At the tip of a net wing stands an arm of 10 mm tube that holds up the net. This part joins arm and wing, and lets the arm fold.

Take the arm's pivot as datum: x outward along the wing, y to the rear, z up along the standing arm.

- Wing: a 10 mm steel tube along x, its axis at y -12.3, z 0, drilled through for the arm's pivot screw. Its cross tube begins at x 24.
- Arm: drilled for an M4 pivot screw along y; its tail ends at z -7.
- The arm stands square to the wing, and folds inward by 85 degrees. Both positions need a firm stop.
- A bought ring pin, 5 mm by 20 long, locks it upright, and is pulled by hand.
- Arm and net weigh about 4 N, centred some 350 above the pivot and 50 in front of it.
- Yearly need: 4,000.

One bent channel can be bracket, guide and both stops. I cut it from 2 mm DC01 by laser and fold it; at 4,000 a year a press tool isn't needed. The last fold is closed round a loose 10.6 mm bar, which is then drawn out endwise: a brake's punch would be trapped behind the lug. It is welded to the wing's tube along its front cheek, then painted.

- The cheeks stand 10.6 mm apart round the 10 mm arm and rise 38 mm above the pivot. They take the fore-and-aft load, so the pivot screw doesn't.
- The channel leans 6 degrees inward. The standing arm therefore meets the web at its top edge, as far from the pivot as possible, and the tail has room to swing.
- A lug folded across the inner side ends just below the pivot. The folded arm comes to rest on it at 85 degrees.
- The lock pin's 5.2 mm holes lie 30 mm up, beside the arm. The pin traps the tube against the web, and the arm needs no second hole.

The part in build123d (millimetres):

```python
"""Right corner joint. A channel welded to the wing's leg. Its cheeks carry the arm fore and aft, well above the pivot's hole; web and lug are the stops.
Drawn upright about the pivot: z runs up the channel, 6 degrees inward of the standing arm"""

import math
from build123d import *

TUBE_D = 10
ARM_FOLD = 85
CORNER_T, CORNER_BEND, CORNER_GAP, CORNER_LEAN = 2, 1.5, TUBE_D + 0.6, 6
CORNER_FOOT, CORNER_TOP, CORNER_REACH = -13, 38, 10.5
LOCK_HOLE = 5.2
LOCK_Z = 30
CUT = Mode.SUBTRACT
ALONG_Y = Plane.ZX


def polar(radius, angle):
    return radius * math.cos(math.radians(angle)), radius * math.sin(math.radians(angle))


def outline(*corners):
    """A sketch through corners (x, y), or (x, y, radius) where they are rounded."""
    with BuildSketch() as sketch:
        with BuildLine():
            Polyline([c[:2] for c in corners], close=True)
        make_face()
        for x, y, *radius in corners:
            if radius and radius[0]:
                fillet(sketch.vertices().sort_by_distance((x, y, 0))[0], radius[0])
    return sketch.face()


def oblong(x0, x1, y0, y1, radius=0):
    return outline((x0, y0, radius), (x1, y0, radius), (x1, y1, radius), (x0, y1, radius))


def prism(sketch, start, end, draft=0, on=Plane.XY):
    """The sketch extruded from start to end, narrowing by the draft."""
    solid = Solid.extrude(sketch, (0, 0, abs(end - start)))
    if draft:
        solid = solid.draft([f for f in solid.faces() if abs(f.normal_at().Z) < 0.5], Plane.XY, draft)
    return on.offset(start).location * (solid if end > start else solid.mirror(Plane.XY))


def peg(d, start, end, spot=(0, 0), draft=0, on=Plane.XY):
    """A round of diameter d at start, narrowing by the draft toward end."""
    high = abs(end - start)
    base = Plane(on.from_local_coords((*spot, start)), on.x_dir, on.z_dir * (1 if end > start else -1))
    if draft:
        return Solid.make_cone(d / 2, d / 2 - high * math.tan(math.radians(draft)), high, base)
    return Solid.make_cylinder(d / 2, high, base)


def pad(sketch, start, end, draft=0, on=Plane.XY):
    add(prism(sketch, start, end, draft, on))


def pocket(sketch, start, end, draft=0, on=Plane.XY):
    add(prism(sketch, start, end, draft, on), mode=CUT)


def holes(d, start, end, spots=((0, 0),), draft=0, on=Plane.XY):
    add([peg(d, start, end, spot, draft, on) for spot in spots], mode=CUT)


def bent_section(points, thickness, radius):
    """The section of a strip whose middle runs through the points."""
    with BuildSketch() as sketch:
        with BuildLine():
            FilletPolyline(points, radius=radius + thickness / 2)
        trace(line_width=thickness)
    return sketch.face()


TUBE_HOLE = 4.3
CORNER_SLOPE, CORNER_SIDE = math.tan(math.radians(CORNER_LEAN)), (CORNER_GAP + CORNER_T) / 2
CORNER_WEB = CORNER_TOP * CORNER_SLOPE + (TUBE_D + CORNER_T) / 2 + 0.05
CORNER_LUG = -CORNER_REACH - CORNER_BEND - CORNER_T / 2
CORNER_SECTION = [(-CORNER_REACH, -CORNER_SIDE), (CORNER_WEB, -CORNER_SIDE), (CORNER_WEB, CORNER_SIDE), (CORNER_LUG, CORNER_SIDE), (CORNER_LUG, -4)]
FOLDED_RISE, FOLDED_RUN = polar(1, ARM_FOLD - CORNER_LEAN)
CORNER_LUG_TOP = ((CORNER_REACH + CORNER_BEND) * FOLDED_RISE - TUBE_D / 2 - 0.02) / FOLDED_RUN
LOCK_X = LOCK_Z * CORNER_SLOPE - (TUBE_D + LOCK_HOLE) / 2
CORNER_HOLES = ((TUBE_HOLE, 0, 0), (LOCK_HOLE, LOCK_X, LOCK_Z))

with BuildPart() as part:
    pad(bent_section(CORNER_SECTION, CORNER_T, CORNER_BEND), CORNER_FOOT, CORNER_TOP)
    pocket(oblong(-CORNER_REACH, 2 * CORNER_LUG, -TUBE_D, TUBE_D), CORNER_LUG_TOP, CORNER_TOP)
    for d, x, z in CORNER_HOLES:
        holes(d, -TUBE_D, TUBE_D, [(z, x)], on=ALONG_Y)

result = part.part
```
